This is the main beam of a vacuum lifting frame, and its inside also stores vacuum. Positions are along the beam and up, from its middle.

- Four cross arms, 50 mm wide, are welded underneath at ±134 and ±402 mm. The outer ones carry 800 N each, the inner ones 672 N.
- A lift cylinder stands in an upright tube, 114.3 mm outside, welded through the middle.
- Stored volume: at least 6 litres, at up to 90 kPa below atmosphere.
- Welded threaded bosses, 18 mm across, in the back: (±194, -16), (±342, -16), (-268, 10), (268, 0), (60, ±16) and (120, 0). One in the front: (-40, -15).
- The ends are closed by welded plates 5 mm thick, flush with the outer arms' outer sides.
- 150 a year.

The upright tube sets the width: a 140 mm section leaves about 13 mm beside it on each side. I choose 140 x 80 x 4 mm hollow section in S235, sawn to 844 mm so that the end plates finish level with the arms.

Bending peaks at the middle, where the section is cut through: 800 x 0.402 + 672 x 0.134 = 412 N m. The side walls and the strips left of top and bottom have about 12 cm³, so about 34 MPa, even without help from the tube.

Vacuum loads the wide walls too. 0.09 MPa on a 132 mm span gives about 49 MPa in 4 mm, more than the bending does. The inside holds 7.3 litres after the tube is taken off.

The 114.7 mm hole is milled and the ten 18.2 mm boss holes are drilled in a jig, with 0.4 and 0.2 mm of play for welding.

The part in FreeCAD (millimetres):

```python
"""Spine."""

import FreeCAD as App
import Part
from FreeCAD import Vector

WELD_GAP = 0.2  # round a piece that is welded into a hole
CAP_T = 5  # end caps of the hollow sections
SPINE_H = 80
SPINE_R = 8
ARM_W = 50
ARM_PITCH = 268
SPINE_W = 140
SPINE_WALL = 4
HUB_D = 114.3
VALVE_Z = -16
VALVE_ASIDE = 60
BOSS_D = 18
EJECTOR_PORT, RELIEF_PORT, RELEASE_PORT, MONITOR_PORT = (-268, 10), (268, 0), (60, -16), (60, 16)  # x and z in the spine's back
ARMING_PORT = (120, 0)  # its two tubes pass between monitor and release interlock
GAUGE_TAP = (-40, -15)  # in the spine's front
SPINE_L = 3 * ARM_PITCH + ARM_W - 2 * CAP_T
ARMS_X = [(k - 1.5) * ARM_PITCH for k in range(4)]
VALVES_X = [x + side * VALVE_ASIDE for x, side in zip(ARMS_X, (1, -1, 1, -1))]
SPINE_PORTS = [*[(x, VALVE_Z) for x in VALVES_X], EJECTOR_PORT, RELIEF_PORT, RELEASE_PORT, MONITOR_PORT, ARMING_PORT]
Y = Vector(0, 1, 0)


def rounded_bar(length, w, h, r):
    bar = Part.makeBox(length, w, h, Vector(-length / 2, -w / 2, -h / 2))
    return bar.makeFillet(r, [e for e in bar.Edges if e.BoundBox.XLength > length / 2])


def box_section(length, w, h, wall, r):
    outer = rounded_bar(length, w, h, r)
    return outer.cut(rounded_bar(length, w - 2 * wall, h - 2 * wall, r - wall))


def pocket(origin, z_dir, d, depth):
    return Part.makeCylinder(d / 2, depth, origin, z_dir * -1)


spine = box_section(SPINE_L, SPINE_W, SPINE_H, SPINE_WALL, SPINE_R)
spine = spine.cut(Part.makeCylinder(HUB_D / 2 + WELD_GAP, SPINE_H, Vector(0, 0, -SPINE_H / 2)))
pockets = [pocket(Vector(x, SPINE_W / 2, z), Y, BOSS_D + WELD_GAP, SPINE_WALL) for x, z in SPINE_PORTS]
pockets.append(pocket(Vector(GAUGE_TAP[0], -SPINE_W / 2, GAUGE_TAP[1]), Y * -1, BOSS_D + WELD_GAP, SPINE_WALL))
spine = spine.cut(pockets)

result = spine.removeSplitter()
Part.show(result)
```
